Lamps and a camera must look level out of a robot's sloping nose. Design the short housing that joins each one to the nose.

The nose is 2 mm mild steel sheet, rising forward at 60.4° from the ground; its opening will be cut to suit your bore. The lamp has an M42 body and a front flange 50 mm across and 5 mm thick. The flange seats on a flat 2 mm steel ring, square to the lamp's axis, which closes the back of your part and will follow its outside. The lamp's nut, 48 mm across flats, tightens behind that ring.

The flange should lie behind the nose's outer face all round, so that kerbs and stones miss it. Rain and road dirt reach the inside. The load is only the lamp's 0.1 kg and knocks. Three go into each robot, 75 a year.

Stock steel tube, 57 mm outside with a 2 mm wall, needs only two saw cuts and welds to both nose and ring. Its 53 mm bore leaves 1.5 mm round the 50 mm flange. The ring at 57 mm also covers the nut, which measures 55.4 mm over its corners.

The back end is cut square for the ring. The front is mitred by 29.6°, the difference between the nose's slope and upright, so it lies flat on the inside of the sheet.

The length on the axis is 20 mm. The lower wall is the short one: 20 − 28.5 × tan 29.6° = 3.8 mm. The sloping sheet adds 2.3 mm along the axis, so even there the 5 mm flange stays behind the outer face.

CAD program (FreeCAD, mm):

```python
"""Window tube. z runs forward and x down; the mitred end lies on the inside of the nose."""

import math
import FreeCAD as App
import Part
from FreeCAD import Vector

FLOOR_Z = 52
CHIN_X = 712
NOSE_TIP = (850, 295)
WINDOW_TUBE, WINDOW_WALL, WINDOW_DEPTH = 57, 2, 20  # camera and lamps sit level, in mitred tubes behind the nose's openings
WINDOW_BORE = WINDOW_TUBE - 2 * WINDOW_WALL
NOSE_SLOPE = math.degrees(math.atan2(NOSE_TIP[1] - FLOOR_Z, NOSE_TIP[0] - CHIN_X))

tube = Part.makeCylinder(WINDOW_TUBE / 2, 2 * WINDOW_DEPTH)
tube = tube.cut(Part.makeCylinder(WINDOW_BORE / 2, 2 * WINDOW_DEPTH))

mitre = Part.makeBox(2 * WINDOW_TUBE, 2 * WINDOW_TUBE, WINDOW_TUBE, Vector(-WINDOW_TUBE, -WINDOW_TUBE, WINDOW_DEPTH))
mitre.rotate(Vector(0, 0, WINDOW_DEPTH), Vector(0, 1, 0), 90 - NOSE_SLOPE)
tube = tube.cut(mitre)

result = tube
Part.show(result)
```
